We need the floor of an electrics box on a robot's deck. It lies flat on the deck, so nothing may stand out below. One piece.

Datum is its centre; x points forward, y left. A hood covers 264 × 660 mm. End caps add 50 mm at each end, square behind x = 0 and curving to nothing at the front corners. Each cap takes two M5 screws from below, at x = ±70, y = ±346.

Devices have two M5 fixings in line with x; centre and pitch: (−20, −296) 186; (−15, −228) 96; (−15, −162) 101; (−15, −105) 101; (−15, −37) 76; (−35, 67) 166; (−30, 177) 96; (−15, 247) 116; (−30, 296) 156. One more lies along y: (−104, 225) 61. Feet are 3 mm thick; all devices weigh 9 kg.

Deck threads, M6: (−110, ±140), (105, −270), (105, 300). Cable duct: 64 mm at (82, 135). Earth post, M6: (−105, −30).

Since the floor lies on the deck, nuts underneath are out. Every device screws into threads in the plate itself, and that sets the thickness. An M5 × 8 screw through a 3 mm foot reaches 5 mm down, so a 6 mm plate gives it full thread without letting it touch the deck.

I use S235, laser-cut flat, 264 × 760 mm overall. Steel also gives the earth post a sound contact. The outline follows the end caps: square behind, with an arc of about 199 mm radius at the front, so the caps stand on the plate all round.

Twenty device holes and the earth post's are tapped from above. The four cap screws come from below and are countersunk, to lie flush. Four 6.6 mm holes pass the deck screws, and the duct gets its 64 mm opening. The outline's edges are broken by 0.3 mm. The duct's rim stays sharp, so a push-in rubber grommet must cover it before any cable goes through.

CAD program (CadQuery, mm):

```python
"""Box base."""

from math import cos, radians, sin
import cadquery as cq

CLEAR = {3: 3.4, 4: 4.5, 5: 5.5, 6: 6.6, 8: 9, 10: 10.5, 20: 21}  # clearance holes
EDGE_BREAK = 0.3
BOX_W = 264
BOX_L = 660
BOX_BOW = 50
BASE_T = 6
DUCT_AT, DUCT_D, BASE_SCREWS, SHELL_SCREWS = (82, 135), 64, [(-110, -140), (-110, 140), (105, -270), (105, 300)], [(-70, 16), (70, 16)]
UNITS = {"Servo drive": (170, 60, 160, 186), "PLC": (130, 80, 70, 146), "Power supply": (150, 125, 125, 166), "Mains filter": (170, 60, 90, 186),
         "Contactor": (85, 55, 95, 101), "Breaker": (80, 72, 75, 96), "Safety relay": (100, 45, 115, 116), "Computer": (140, 45, 95, 156),
         "Mains terminals": (60, 70, 80, 76), "Fuse block": (80, 90, 100, 96), "Tilt sensor": (45, 45, 24, 61), "Braking resistor": (300, 120, 70, 316)}
BOX_UNITS = [("Mains filter", -20, -296, 0), ("Breaker", -15, -228, 0), ("Contactor", -15, -162, 0), ("Contactor", -15, -105, 0), ("Mains terminals", -15, -37, 0),
             ("Power supply", -35, 67, 0), ("Fuse block", -30, 177, 0), ("Safety relay", -15, 247, 0), ("Computer", -30, 296, 0), ("Tilt sensor", -104, 225, -90)]
EARTH_BASE = (-105, -30)


def toward(point, angle, length, left=0):
    """The point so far along a heading, and so far to the left of it."""
    a = radians(angle)
    return (point[0] + length * cos(a) - left * sin(a), point[1] + length * sin(a) + left * cos(a))


def unit_screws(name, at, turn=0):
    return [toward(at, turn, side * UNITS[name][3] / 2) for side in (1, -1)]


SINK_D = 11.3  # ISO 10642 M5
BOW_R = ((BOX_W / 2) ** 2 + BOX_BOW ** 2) / (2 * BOX_BOW)


def box_plan():
    """The box from above."""
    x, y = BOX_W / 2, BOX_L / 2
    end = y + BOX_BOW
    return (
        cq.Workplane("XY")
        .moveTo(-x, -end)
        .lineTo(0, -end)
        .threePointArc(toward((0, BOW_R - end), -70, BOW_R), (x, -y))
        .lineTo(x, y)
        .threePointArc(toward((0, end - BOW_R), 70, BOW_R), (0, end))
        .lineTo(-x, end)
        .close()
    )


BASE_TAPS = [at for name, x, y, turn in BOX_UNITS for at in unit_screws(name, (x, y), turn)]
BASE_SINKS = [(x, side * (BOX_L / 2 + y)) for x, y in SHELL_SCREWS for side in (1, -1)]

base = box_plan().extrude(BASE_T).faces("|Z").edges().chamfer(EDGE_BREAK)
base = (
    base.faces(">Z").workplane(origin=(0, 0, 0))
    .pushPoints([DUCT_AT]).hole(DUCT_D)
    .pushPoints(BASE_SCREWS).hole(CLEAR[6])
    .pushPoints(BASE_TAPS).hole(5)
    .pushPoints([EARTH_BASE]).hole(6)
)
# countersunk from below
base = (
    base.faces("<Z").workplane(origin=(0, 0, 0))
    .pushPoints(BASE_SINKS).cskHole(CLEAR[5], SINK_D, 90)
)

result = base
```
